- Thumb lever that sets a ratchet's direction: 35° to each side, 20 N at most. Datum: its axis; x toward the handle, z from the recess floor in the head.
- Head: 8 mm bore from z 0 to −7.2, opening at z −2 into a pocket whose end wall is R4.8 about x −3.5. This wall must stop the lever at both ends, below z −7.2. Pocket floor: z −8.1.
- Over the bore an 8.8 mm seat; room for the thumb part to 14 mm from the axis and z 3.7.
- O-ring 6.2 x 1 mm, sealing in the bore.
- Pawl: a 1 mm shelf, z −6.95 to −5.95, comes within 2.2 mm of the axis and must hold the lever down.
- Pusher: 3 mm thick, 7.2 mm long, at z −3.85, pointing to −x. Its nose reaches 6.4 mm from the axis and retreats 2.2 mm.
- Oil and grit. 50,000 a year.

No working torque passes through this part, so its shape can serve the thumb and the pawl. It is metal injection moulded in 42CrMo4 and blackened. The mould parts on the plane of symmetry, where groove and waist are open, and a core pin forms the pusher's hole.

The barrel is 7.9 mm thick. Under the tab a 6.4 mm groove stretches the O-ring by 3% and squeezes it by nearly 20% in the bore.

The pusher's 3.1 mm hole ends 3 mm beyond the axis, which gives the 2.2 mm of retreat and leaves about 0.6 mm of wall behind its end. Below the hole the barrel is 0.4 mm thick.

Below the barrel a 4.2 mm waist, 1.3 mm high, takes the pawl's shelf with 0.15 mm above and below. Under the shelf lies a 0.9 mm lip, whose R4.76 flanks meet the pocket's end at 35° either way. Its tail is rounded to clear the wall in between.

The tab reaches 10.3 mm, thins from 1.9 to 1 mm and has two thumb scoops.

CAD program (FreeCAD, mm):

```python
"""Lever. Origin on its axis, under the thumb tab, 0.05 mm above the head's recess floor."""

from math import cos, radians, sin, sqrt

import FreeCAD as App
import Part
from FreeCAD import Vector

HEAD_T = 11.8
LEVER_X = 18
FAN_DEPTH = 0.9
POCKET = (10.4, 4.8)
POCKET_L = 14.5
LEVER_BORE_D = 8
RING_T = 1
RING_LIP = 0.8
PLAY = 0.1
END_PLAY = 0.1
THROW = 35  # to each side
KNOB_D = 8.5
TAB_BLEND = 4
TAB_EDGE_R = 0.3
TAB_L, TAB_H, TAB_TIP_H, TAB_ROOT_W, TAB_TIP_W = 10.3, 1.9, 1, 5.4, 3.6
SCOOP_R, SCOOP_AT = 3.5, (6.8, 3.6, 3.4)
NECK_D = 6.4
NECK_W = 1.3
LIP_T, LIP_GAP, LIP_TAIL_R = 0.9, 0.04, 1.8  # the lip under the pawl, its gap at the stops, and its rounded tail
WAIST_D, WAIST_H = 4.2, 1.3  # the groove that takes the pawl's shelf
PUSHER_BORE_D, PUSHER_FLOOR, PUSHER_Z = 3.1, 3, 1.15
COVER_T = 1
TOP = HEAD_T / 2
FAN_Z = TOP - FAN_DEPTH
RING_Z = RING_LIP - TOP
COVER_Z = RING_Z + RING_T
FLOOR_Z = COVER_Z + COVER_T  # the pocket's floor
GEAR_Z0 = FLOOR_Z + END_PLAY / 2
BARREL_D, LEVER_Z = LEVER_BORE_D - PLAY, FAN_Z + END_PLAY / 2
FOOT_Z = GEAR_Z0 + END_PLAY / 2


def polar(r, angle):
    return r * cos(radians(angle)), r * sin(radians(angle))


foot = FOOT_Z - LEVER_Z

# the tab's flanks run on past its round tip
end_w = 2 * TAB_TIP_W - TAB_ROOT_W
tip = Part.makeCylinder(TAB_L, TAB_H).rotated(Vector(0, 0, 0), Vector(0, 0, 1), 180)
outline = Part.makePolygon([
    Vector(0, -TAB_ROOT_W / 2, 0),
    Vector(2 * TAB_L, -end_w / 2, 0),
    Vector(2 * TAB_L, end_w / 2, 0),
    Vector(0, TAB_ROOT_W / 2, 0),
    Vector(0, -TAB_ROOT_W / 2, 0),
])
tab = Part.Face(outline).extrude(Vector(0, 0, TAB_H)).common(tip)
lever = tab.fuse(Part.makeCylinder(KNOB_D / 2, TAB_H)).removeSplitter()
corners = [
    edge for edge in lever.Edges
    if edge.BoundBox.ZLength > TAB_H / 2 and 1 < edge.CenterOfMass.x < KNOB_D / 2
]
lever = lever.makeFillet(TAB_BLEND, corners)

# the tab falls toward its tip
run, drop = TAB_L - KNOB_D / 2, TAB_H - TAB_TIP_H
fall_r = (run**2 + drop**2) / (2 * drop)
start = Vector(KNOB_D / 2, -KNOB_D, TAB_H)
end = Vector(TAB_L + 1, -KNOB_D, TAB_H - fall_r + sqrt(fall_r**2 - (run + 1) ** 2))
arc = Part.Arc(start, Vector(TAB_L, -KNOB_D, TAB_TIP_H), end).toShape()
sides = Part.makePolygon([
    end,
    Vector(TAB_L + 1, -KNOB_D, TAB_H + 1),
    Vector(KNOB_D / 2, -KNOB_D, TAB_H + 1),
    start,
])
fall = Part.Face(Part.Wire([arc] + sides.Edges)).extrude(Vector(0, 2 * KNOB_D, 0))
lever = lever.cut(fall)
rim = [
    edge for edge in lever.Edges
    if edge.BoundBox.ZMin > TAB_TIP_H / 2 and edge.BoundBox.XLength > 0.01
]
lever = lever.makeFillet(TAB_EDGE_R, rim)

x, y, z = SCOOP_AT
for side in (y, -y):  # thumb scoops
    lever = lever.cut(Part.makeSphere(SCOOP_R, Vector(x, side, z)))

waist_z = foot + LIP_T
barrel_z = waist_z + WAIST_H
neck = Part.makeCylinder(NECK_D / 2, NECK_W, Vector(0, 0, -NECK_W))
barrel = Part.makeCylinder(BARREL_D / 2, -NECK_W - barrel_z, Vector(0, 0, barrel_z))
waist = Part.makeCylinder(WAIST_D / 2, WAIST_H, Vector(0, 0, waist_z))

# its flanks meet the end of the head's pocket at either end of the throw
lip = Part.makeCylinder(BARREL_D / 2, LIP_T, Vector(0, 0, foot))
for angle in (THROW, -THROW):
    center = Vector(*polar(POCKET_L - LEVER_X, angle), foot)
    lip = lip.common(Part.makeCylinder(POCKET[1] - LIP_GAP, LIP_T, center))
uprights = [edge for edge in lip.Edges if edge.BoundBox.ZLength > LIP_T / 2]
tail = max(uprights, key=lambda edge: edge.CenterOfMass.x)
lip = lip.makeFillet(LIP_TAIL_R, [tail])  # clears that end in between
lever = lever.fuse(neck).fuse(barrel).fuse(waist).fuse(lip)

pusher_bore = Part.makeCylinder(
    PUSHER_BORE_D / 2, BARREL_D, Vector(PUSHER_FLOOR, 0, PUSHER_Z - LEVER_Z), Vector(-1, 0, 0)
)
lever = lever.cut(pusher_bore)

result = lever
Part.show(result)
```
